Motor leads pass through the hollow middle of a robot's forearm joint, and a tube must keep them off the gears and the grease.

Let z = 0 be the face of the output plate to which the tube is fixed; the tube goes through the plate toward +z. The plate has a 50 H7 bore, 12 deep, and four M6 threads on a 74 circle. Beyond it the reducer's input spins fast round the tube, with a bore of 54. A lip seal for a 50 shaft runs on the tube from z 155 to 163, and the housing ends at z 170.

At the far end a nylon bush, 44 in diameter and 13 deep, has to snap in; its barb stands 0.5 proud. Four leads go through, with plugs up to 27 across. The tube turns ±360° with the plate and carries no real load. 200 a year.

The outside is fixed at 50 mm by the seal and the plate, so the only choice is how much to leave inside. I start from thick-walled steel tube with a 41.275 mm bore and leave the bore as it is. The wall is then 4.3 mm, and a 27 mm plug passes easily.

The body is turned to 49.96 mm over its whole length, so one diameter serves as the spigot in the plate and the track of the seal. It clears the spinning input by 2 mm all round. It ends at z 176, 6 mm beyond the housing, so the leads never touch the casting's edge.

A flange 94 mm across and 8 thick lies on the plate, with four 6.6 mm holes. In the far end I bore a 44 mm seat, 14 deep, with a square undercut behind which the bush's barb snaps. The wall there is still 2.5 mm. Blackening protects it.

The part in FreeCAD (millimetres):

```python
"""J4 cable tube."""

import math
import FreeCAD as App
import Part
from FreeCAD import Vector

CENTRE = (0, 0)
PLAY = 0.04
CLEAR = {3: 3.4, 4: 4.5, 5: 5.5, 6: 6.6, 8: 9, 10: 11, 12: 13.5, 16: 17.5}


def polar(r, angle, about=CENTRE):
    return about[0] + r * math.cos(math.radians(angle)), about[1] + r * math.sin(math.radians(angle))


def circle_of(d, angles, about=CENTRE):
    """Places on a bolt circle: at the angles listed, or so many evenly spaced, straddling the axes."""
    if isinstance(angles, int):
        angles = [(k + 0.5) * 360 / angles for k in range(angles)]
    return [polar(d / 2, a, about) for a in angles]


bore, d = 41.275, 50
TUBE_FLANGE = 8
OUTPUT_SCREW_SEAT = 278
J4_TUBE_END, J4_TUBE_FLANGE_D, J4_TUBE_HOLES = 102, 94, circle_of(74, 4)

BUSH_DEEP = 14
BARB = 0.5
BARB_FROM = 8

# From the flange's bearing face at z = 0; the long end takes the wear bush.
length = OUTPUT_SCREW_SEAT - J4_TUBE_END
seat = (math.ceil(bore) + 2) / 2
chamfer = 1
r, flange_r, tube_r = bore / 2, J4_TUBE_FLANGE_D / 2, (d - PLAY) / 2
profile = [
    (r, -TUBE_FLANGE + chamfer),
    (r + chamfer, -TUBE_FLANGE),
    (flange_r - chamfer, -TUBE_FLANGE),
    (flange_r, -TUBE_FLANGE + chamfer),
    (flange_r, 0),
    (tube_r, 0),
    (tube_r, length - chamfer),
    (tube_r - chamfer, length),
    (seat + 0.8, length),
    (seat, length - 1.6),
    (seat, length - BARB_FROM),
    (seat + BARB, length - BARB_FROM),
    (seat + BARB, length - BUSH_DEEP),
    (r, length - BUSH_DEEP),
]
points = [Vector(x, 0, z) for x, z in profile]
section = Part.Face(Part.makePolygon(points + points[:1]))
tube = section.revolve(Vector(0, 0, 0), Vector(0, 0, 1), 360)

# Flange holes
holes = [
    Part.makeCylinder(CLEAR[6] / 2, TUBE_FLANGE + 1, Vector(x, y, -TUBE_FLANGE - 0.5))
    for x, y in J4_TUBE_HOLES
]

result = tube.cut(holes)
Part.show(result)
```
